A graphics card's free end lies flat in an air shroud, and one of its edges must be gripped after the card is in. This part swings 90° on an upright pin to do so.

Datum: the pin's axis (3 mm diameter) and the card's mid-height. Seats above and below are 21.5 mm apart. Floor and cover are 20.25 mm away each way. The 1.57 mm board may lie at ±16 or ±4.32 mm. Its edge is 12.3 to 12.8 mm from the axis when the card lies against the guide on its far side, and takes 15 N downward in a shock.

Swung back, the part must keep within 4 mm of the axis on the card's side and 2.8 mm behind it. A hook then holds it: 15.6 to 17.6 mm along from the axis, 0.2 mm to the card's side, crest 18.4 mm up. A coil spring, 5 mm in diameter and 14 mm long, sits round the pin at mid-height. Stops meet the part's back 3.8 mm from the axis.

Three per shroud, some needing the opposite hand; 150,000 a year. V-0, to 65 °C.

Left and right hands would mean two moulds. I make the part the same above and below its mid-height, with a nose for the hook at each end, so turning it over gives the other hand.

It is a PC-ABS flap with a 1.3 mm web and two knuckles bored 3.25 mm. They are 14.4 mm apart to take the spring, and 21 mm over their ends, which leaves 0.5 mm between the seats.

Four grooves, 2.2 mm wide, start 11.2 mm from the axis, and their lips end at 15 mm. They reach 2.2 mm or more over the board, but the last 1 mm is a lead-in, so their flats hold it by 1.2 mm or more. The lips are 1.6 mm thick over 6.4 mm: 15 N at 2.8 mm gives 15 × 2.8 / (6.4 × 1.6² / 6) = 15 MPa, well under yield. Ramps across the leading corners lift a card that sags by up to 1 mm.

A ridge at each end gives a finger something to push it back by. The mould pulls across the web, with a core pin through each knuckle.

CAD program (CadQuery, mm):

```python
"""Card holder. A flap on the pivot pin. Swung out, its grooves take the card's edge; swung back, its upper nose lies behind the hook."""

import cadquery as cq

WALL, RIB, PLAY = 2, 1.2, 0.25
DRAFT = 0.5
SLOT_PITCH, GROOVE, OUTER_GROOVE, LIP_LEAD, LIP_TIP = 20.32, 2.2, 16, 1, 0.6
GROOVES = [side * z for side in (-1, 1) for z in (OUTER_GROOVE, OUTER_GROOVE - SLOT_PITCH)]
LIPS = [(z + side * GROOVE / 2, side) for z in GROOVES for side in (-1, 1)]  # the face on the card, and the side on which the lip lies
COMB = OUTER_GROOVE + GROOVE / 2 + RIB  # half the height over the outer lips
PIN_D = 3
KNUCKLE_R = 2.6
KNUCKLE_Z = (7.2, 10.5)
SEAT_R = 3
WEB_X, WEB_Y, LIP_END, NOSE_END, RIDGE_Y, RIDGE_H = (2.5, 3.8), (2.2, 11.2), 15, 16.9, 7, 1.4
LIP_T, RAMP_L, RAMP_ANGLE = 1.6, 2.4, 50  # a ramp crosses each lip's leading corner, which meets the card half way through the swing


def rect(x0, x1, y0, y1):
    return [(x0, y0), (x1, y0), (x1, y1), (x0, y1)]


def prism(corners, root, tip, angle=0, plane="XY"):
    """The polygon extruded from root to tip along the plane's normal, narrowing toward the tip by the draft angle."""
    return cq.Workplane(plane).workplane(offset=root).polyline(corners).close().extrude(tip - root, taper=angle)


def lip(root, tip, face, side, thick, lead=LIP_LEAD):
    """The section of a card groove's lip, with a lead-in on the card's side."""
    corners = [(root, 0), (tip - lead, 0), (tip, thick - LIP_TIP), (tip, thick), (root, thick)]
    return [(x, face + side * z) for x, z in corners]


inner = -KNUCKLE_R

# seen along x; each section runs into its neighbour, so that the draft leaves no gap
ribs = [rect(WEB_Y[1] - RIB, WEB_Y[1], -COMB, COMB)]
for face, side in LIPS:
    # the outer lips overhang the comb and stand on the end ribs
    root = WEB_Y[1] if abs(face) > OUTER_GROOVE else WEB_Y[1] - RIB / 2
    ribs.append(lip(root, LIP_END, face, side, LIP_T))
ribs += [rect(SEAT_R + PLAY, LIP_END - 2 * LIP_LEAD, z, z + RIB) for z in (-COMB, COMB - RIB)]
ribs += [rect(WALL, WEB_Y[1], z - RIB / 2, z + RIB / 2) for z in (-sum(KNUCKLE_Z) / 2, sum(KNUCKLE_Z) / 2)]

holder = prism(rect(*WEB_Y, -COMB, COMB), *WEB_X, plane="YZ")
for section in ribs:
    holder = holder.union(prism(section, *WEB_X, plane="YZ"))
    holder = holder.union(prism(section, WEB_X[0], inner, DRAFT, "YZ"))

for face, side in LIPS:  # ramps that lift a card which sags
    ramp = prism([(-RAMP_L, 0), (0, 0), (0, side * (LIP_T - LIP_TIP))], -2 * RAMP_L, 2 * RAMP_L, plane="XZ")
    holder = holder.cut(ramp.rotate((0, 0, 0), (0, 0, 1), RAMP_ANGLE).translate((WEB_X[1] - (WEB_X[1] - WEB_X[0]), LIP_END, face)) if False else ramp.rotate((0, 0, 0), (0, 0, 1), RAMP_ANGLE).translate((WEB_X[1], LIP_END, face)))

for side in (-1, 1):
    knuckle = (
        cq.Workplane("XY")
        .workplane(offset=side * KNUCKLE_Z[0])
        .moveTo(inner, 0)
        .threePointArc((0, -KNUCKLE_R), (KNUCKLE_R, 0))
        .lineTo(WEB_X[1], 0)
        .lineTo(WEB_X[1], 2 * WALL)
        .lineTo(WEB_X[0], 2 * WALL)
        .lineTo(inner, WALL)
        .close()
        .extrude(side * (KNUCKLE_Z[1] - KNUCKLE_Z[0]))
    )
    nose = lip(LIP_END - 2 * LIP_LEAD, NOSE_END, side * (COMB - RIB), side, LIP_T, NOSE_END - LIP_END + LIP_LEAD)
    ridge = prism(rect(*WEB_X, RIDGE_Y, WEB_Y[1]), side * COMB, side * (COMB + RIDGE_H))  # ridge to push it back by
    holder = holder.union(knuckle).union(prism(nose, inner, 0, plane="YZ")).union(ridge)

pin = cq.Workplane("XY").circle((PIN_D + PLAY) / 2).extrude(KNUCKLE_Z[1], both=True)
result = holder.cut(pin)
```
